For safety, a motor's earth must connect before its phases when the plug goes in. This is the earth contact of the power socket, embedded in plastic. Measure from the socket's floor and the blade's middle.

- Plug spring: takes a blade 2.4 wide, 0.8 thick.
- Phase blades end 5.2 above the floor; the socket's rim is at 7.95, and no tip may pass it.
- The plug's push and pull must go into the plastic below the floor, which reaches 3.9 forward and, round this contact, 3.2 down.
- An 18 AWG earth lead arrives 6.3 below the floor, 0.6 forward. It must be held mechanically as well as soldered, with no printed track in the earth's way.
- Yearly need: 30,000.

The tip stands 6.9 mm above the floor. That is 1.7 mm ahead of the phases, so earth makes first and breaks last, and it is still 1 mm under the rim.

It is one flat piece of 0.8 mm brass C260, pierced and blanked, then tinned. The blade is 2.4 wide as the plug asks. Below the floor the strip widens forward to 3.4 mm, with a shoulder 0.8 mm beyond that. The shoulder's upper edge takes the pull and the step beneath it the push.

The lead hooks through an eye of 1.4 mm and is soldered there, so it hangs on even if the solder lets go. At least 0.9 mm of metal surrounds the eye. Beside it 2 by 0.8 = 1.6 mm² remains, about twice the section of the lead.

The model, in build123d:

```python
"""Earth contact. The earth lead is hooked through its eye and soldered, so that no printed track lies in the earth's way"""

from build123d import *

PUNCH_R = 0.3
SOCKET_Z = 81.4
SOCKET_FLOOR = 31.3
APRON_T = 3.2
APRON_Z = 79.2
CONTACT_T = 0.8
BLADE_W = 2.4
TAIL_W = 1.2
EARTH_TIP = 38.2
ANCHOR = 0.8
EYE_D = 1.4
EYE_H = 25
EYE_Z = APRON_Z + (ANCHOR + BLADE_W) / 2


def blade(tip):
    """From the rear edge over the point to the anchor in the socket's floor. X runs to the rear, so forward is negative; Y runs up from that floor."""
    half, top = BLADE_W / 2, tip - SOCKET_FLOOR
    return [(half, top - half), (half / 2, top), (-half / 2, top), (-half, top - half), (-half, -ANCHOR), (-half - ANCHOR, -ANCHOR)]


def earth_blank():
    front, rear, end = APRON_Z - SOCKET_Z, BLADE_W / 2, EYE_H - SOCKET_FLOOR - APRON_T / 2
    with BuildPart() as strip:
        with BuildSketch() as outline:
            Polygon(*blade(EARTH_TIP)[:-1], (front - ANCHOR, -ANCHOR), (front - ANCHOR, -ANCHOR - TAIL_W), (front, -ANCHOR - TAIL_W),
                    (front, end), (rear, end), align=None)
            fillet(outline.vertices().filter_by_position(Axis.Y, -SOCKET_FLOOR, 0), PUNCH_R)
        extrude(amount=CONTACT_T)
    return strip.part


with BuildPart() as strip:
    add(earth_blank())
    with Locations((EYE_Z - SOCKET_Z, EYE_H - SOCKET_FLOOR)):
        Hole(EYE_D / 2)

result = strip.part
```
